The output ring of a robot joint's gear is open at the front. This part shuts the grease in and supports the front end of the motor shaft.
- Datum: output seam, z = 0, with +z into the gear.
- Output ring: bore Ø62 from z = 0.2 to a shoulder at z = 2 mm, then thread M54 × 0.75 to z = 6.3.
- Shaft bearing 30 × 37 × 4 at z = 2 to 6, with 0.5 mm in front of it for a wave washer.
- The gear's turning cam begins at z = 8.
- A plastic tube, Ø14 outside and Ø12 inside, starts at z = −2 and runs back through the shaft. This part holds it. Wires leave it towards −z and twist as the joint turns.
- The next link's Ø62 bore slides over the front. Other features centre it, but it needs guiding on.
- 5,000 a year; it must come out for repair.

All its tasks lie round one axis, so it is turned, in 7075-T6 for a fine thread that is undone for repairs.

An outside thread M54 × 0.75 pulls it against the ring's shoulder, and a Ø61.96 register centres it there. A groove 1.2 mm wide lets the threading tool run out. The plate ends at z = 6.5, 1.5 mm short of the cam.

The bearing's Ø37 bore has its floor at z = 1.5, which leaves room for the washer. The 3.5 mm of metal below holds the tube, bonded in a Ø14.1 socket. In front of the tube a Ø18 boss carries a Ø12 mouth with a 1.9 mm radius, so the twisting wires don't rub on an edge.

A Ø61.8 spigot reaches 2 mm into the next link. Its 0.1 mm of play all round guides that link without fighting the features that centre it.

Two blind 3 mm holes take a pin spanner and let no grease out.

The model, in CadQuery:

```python
"""Large front plate."""

import cadquery as cq

EDGE = 0.5  # lead-in chamfer
FIT = 0.02  # a spigot's play, on the radius
TOOTH_RELIEF = 0.2  # at the tips and between the lands, so that the teeth seat on their flanks without play
BEARING_Z = 2
PILOT = 2
FRONT_SEAT = 2
FRONT_TOP = 6.5
RELIEF_W = 1.2
RELIEF_DEPTH = 0.6
SPIGOT_PLAY, SPANNER_HOLE, WIRE_MOUTH = 0.1, 3, 2  # its spigot only guides the next link, which the face teeth centre
WASHER_T = 0.5
SLEEVE_FOOT = -PILOT

# radii
MOUTH = 31
FRONT = 27  # the front plate's thread
BEARING = 18.5
SLEEVE = 7


def front_plate_outline():
    boss, low, floor = SLEEVE + WIRE_MOUTH, SLEEVE_FOOT - WIRE_MOUTH, BEARING_Z - WASHER_T
    spigot, register, relief, run_out = MOUTH - SPIGOT_PLAY, MOUTH - FIT, FRONT - RELIEF_DEPTH, FRONT_SEAT + RELIEF_W
    outside = [(boss, low), (boss, -PILOT), (spigot - EDGE, -PILOT), (spigot, EDGE - PILOT), (spigot, 0), (register, TOOTH_RELIEF),
               (register, FRONT_SEAT - 0.3), (register - 0.3, FRONT_SEAT), (relief, FRONT_SEAT), (relief, run_out), (FRONT, run_out),
               (FRONT, FRONT_TOP - EDGE), (FRONT - EDGE, FRONT_TOP)]
    inside = [(SLEEVE - 1, low), (SLEEVE - 1, SLEEVE_FOOT), (SLEEVE + 0.05, SLEEVE_FOOT), (SLEEVE + 0.05, floor - 0.3),
              (SLEEVE + 0.35, floor), (BEARING, floor), (BEARING, FRONT_TOP - EDGE), (BEARING + EDGE, FRONT_TOP)]
    return outside + inside[::-1]


def spanner_holes():
    return (
        cq.Workplane("XY", origin=(0, 0, -PILOT))
        .polarArray((BEARING + FRONT) / 2, 0, 360, 2)
        .circle(SPANNER_HOLE / 2)
        .extrude(SPANNER_HOLE)
    )


def make_front_plate():
    """Screwed into the output ring in front of the wave generator, it shuts the grease in and carries front bearing, wire sleeve and the next link's spigot."""
    return (
        cq.Workplane("XZ")
        .polyline(front_plate_outline())
        .close()
        .revolve(360, (0, 0, 0), (0, 1, 0))
        .faces("<Z")
        .edges(cq.selectors.RadiusNthSelector(0))
        .fillet(WIRE_MOUTH - 0.1)
        .cut(spanner_holes())
    )


result = make_front_plate()
```
